The camera of a survey drone rolls about a horizontal pin, and this piece hangs from the frame above and holds the pin's two flanged bearings, 14 mm outside and 4 mm wide. With the origin on the roll axis (y, pointing aft), the room along the axis runs from 18 mm ahead to 16.3 mm behind, where two screw heads turn with the pin. Above, it fits into a channel 20 mm wide inside, whose floor is 79.4 mm up and whose sides have 3.3 mm holes at y ±8.5 mm, 68.4 mm up. A servo behind stands on four M3 studs at x ±5 mm, 14.7 mm below and 34.9 mm above the axis, and can twist with 1 N m. A hard landing puts 30 N downward 71 mm ahead of the origin. 300 are made a year.

The landing load tips the pin with 30 × 71 = 2,130 N mm, so the bearings should sit far apart. A rectangular aluminium tube, 20 by 30 mm with a 1.5 mm wall, gives two seats, 30 mm apart over their outer faces, in one piece and slides straight into the channel.

The tube is sawn to 97.9 mm, then drilled, reamed and tapped in a jig, and anodised with both seats plugged, as the coating would narrow them by about 0.01 mm. Both seats are reamed in one pass to 13.99 mm, so they line up and grip the bearings.

The four channel holes continue through the side walls at 3.3 mm. They are 17 mm apart, so the tipping load puts about 63 N on each, and the direct pull raises that to about 70 N at the front pair. The servo's studs screw into M3 threads in the rear wall, three turns each. The column ends 20 mm below the axis, under the lower studs. Three 13 mm holes through the sides save weight where stress is low.

The part in CadQuery (millimetres):

```python
"""Roll column. y is the roll axis; both MF148 seats are reamed in line"""

import cadquery as cq

ARM_Z = 200
ARM = 10
PLATE_T = 1.5
HUB_LOW = ARM_Z - ARM / 2 - PLATE_T
SPACER_L = 10
POST_L = 25
POST_WASHER = 0.5
ISOLATOR_FITTED = 9.6
CARRIER_T = 3
POST_Z = HUB_LOW - SPACER_L - POST_L
CARRIER_TOP = POST_Z - POST_WASHER - ISOLATOR_FITTED
CARRIER_Z = CARRIER_TOP - CARRIER_T
TILT_Z = 47
ROLL_RISE = 18  # near the camera's centre of mass
SERVO_L = 40.4
SERVO_HOLES = (49.5, 10)
SERVO_AXIS = 10.1
SERVO_MID = SERVO_AXIS - SERVO_L / 2
MF148_D = 14
ROLL_SEAT_D = MF148_D - 0.01
COLUMN, COLUMN_WALL, COLUMN_FOOT, COLUMN_HOLE, COLUMN_HOLES = (20, 30), 1.5, 20, 13, (16, 33, 50)
KEEL_T = 1
RIVET_HOLE = 3.3
RIVET_PITCH = 17
RIVET_DROP = 12
ROLL_Z = TILT_Z + ROLL_RISE
COLUMN_TOP = CARRIER_Z - ROLL_Z - 2 * KEEL_T - 0.5
BOTH = (1, -1)


def grid(x, y):
    return [(i * x / 2, j * y / 2) for i in BOTH for j in BOTH]


ROLL_SERVO_HOLES = [(y, -SERVO_MID - x) for x, y in grid(*SERVO_HOLES)]
COLUMN_RIVETS = [(s * RIVET_PITCH / 2, CARRIER_Z - RIVET_DROP - ROLL_Z) for s in BOTH]

column = (
    cq.Workplane("XY", origin=(0, 0, -COLUMN_FOOT))
    .rect(*COLUMN)
    .rect(COLUMN[0] - 2 * COLUMN_WALL, COLUMN[1] - 2 * COLUMN_WALL)
    .extrude(COLUMN_FOOT + COLUMN_TOP)
)
roll_seats = cq.Workplane("XZ").circle(ROLL_SEAT_D / 2).extrude(COLUMN[1], both=True)
servo_holes = (
    cq.Workplane("XZ", origin=(0, COLUMN[1] / 2, 0))
    .pushPoints(ROLL_SERVO_HOLES)
    .circle(1.5)
    .extrude(2 * COLUMN_WALL)
)
rivet_holes = (
    cq.Workplane("YZ")
    .pushPoints(COLUMN_RIVETS)
    .circle(RIVET_HOLE / 2)
    .extrude(COLUMN[0], both=True)
)
side_holes = (
    cq.Workplane("YZ")
    .pushPoints([(0, z) for z in COLUMN_HOLES])
    .circle(COLUMN_HOLE / 2)
    .extrude(COLUMN[0], both=True)
)

result = column.cut(roll_seats).cut(servo_holes).cut(rivet_holes).cut(side_holes)
```
